Two circuit boards, each 46.8 × 14.8 mm, lie one above the other in a small instrument, and this part keeps them 9.2 mm apart. Two 2 mm screws clamp the stack, passing through both boards on the centreline at x = ±17.4 mm from the middle. Fingers press switches on the upper board with 2 N at (-18.3, 4.1), (18.3, 4.1) and (18.3, -4.1). Both facing sides carry components, and a flat cable some 6 mm wide lies folded between them on the centreline out to x = ±13.5, so the middle must stay open. A socket's solder pins begin at x = 19.95. It is dry inside, 0 to 50 °C, and 20,000 are needed a year.

Everything that carries load sits at the screws, which leaves the middle free. Two posts, 4.8 mm across at the top, surround the screws and take the clamping force straight from board to board. They end 1.5 mm clear of the folded cable and just short of the socket's pins.

A cross wall 1.3 mm thick runs through each post over the full board width. Its middle lies 0.9 mm from the switches' centres, so a key press goes down into the lower board and hardly bends the upper one.

Two side rails join the ends into a frame. They are only 2.5 mm deep, at the top, so components on the lower board have room beneath them.

It is injection moulded in PC-ABS. Walls of 1.1 to 1.3 mm fill and cool evenly, and 0.5° of draft from the top face lets the frame leave the mould. The screw holes taper from 2.2 mm at the bottom.

The model, in build123d:

```python
"""Board carrier. A frame on two posts; its end walls stand under the keys. The top face is z = 0."""

from build123d import *

DRAFT = 0.5
SIDES = (1, -1)
RIB = 1.2
PLAY = 0.1
BOARD_W = 14.8
CLEAR_D = 2.2
POST_X = 17.4
CARRIER_H = 9.2
CARRIER_WALL = 1.3
RAIL_H = 2.5
POSTS = [(i * POST_X, 0) for i in SIDES]

with BuildPart() as carrier:
    with BuildSketch(), GridLocations(2 * POST_X, 0, 2, 1):
        Rectangle(CARRIER_WALL, BOARD_W)
    extrude(amount=-CARRIER_H, taper=DRAFT)
    with BuildSketch(), GridLocations(0, BOARD_W - CARRIER_WALL, 1, 2):
        Rectangle(2 * POST_X, CARRIER_WALL)
    extrude(amount=-RAIL_H, taper=DRAFT)
    with BuildSketch(), Locations(POSTS):
        Circle(CLEAR_D / 2 + RIB + PLAY)
    extrude(amount=-CARRIER_H, taper=DRAFT)
    with BuildSketch(Plane.XY.offset(-CARRIER_H)), Locations(POSTS):
        Circle(CLEAR_D / 2)
    extrude(amount=CARRIER_H, taper=-DRAFT, mode=Mode.SUBTRACT)

result = carrier.part
```
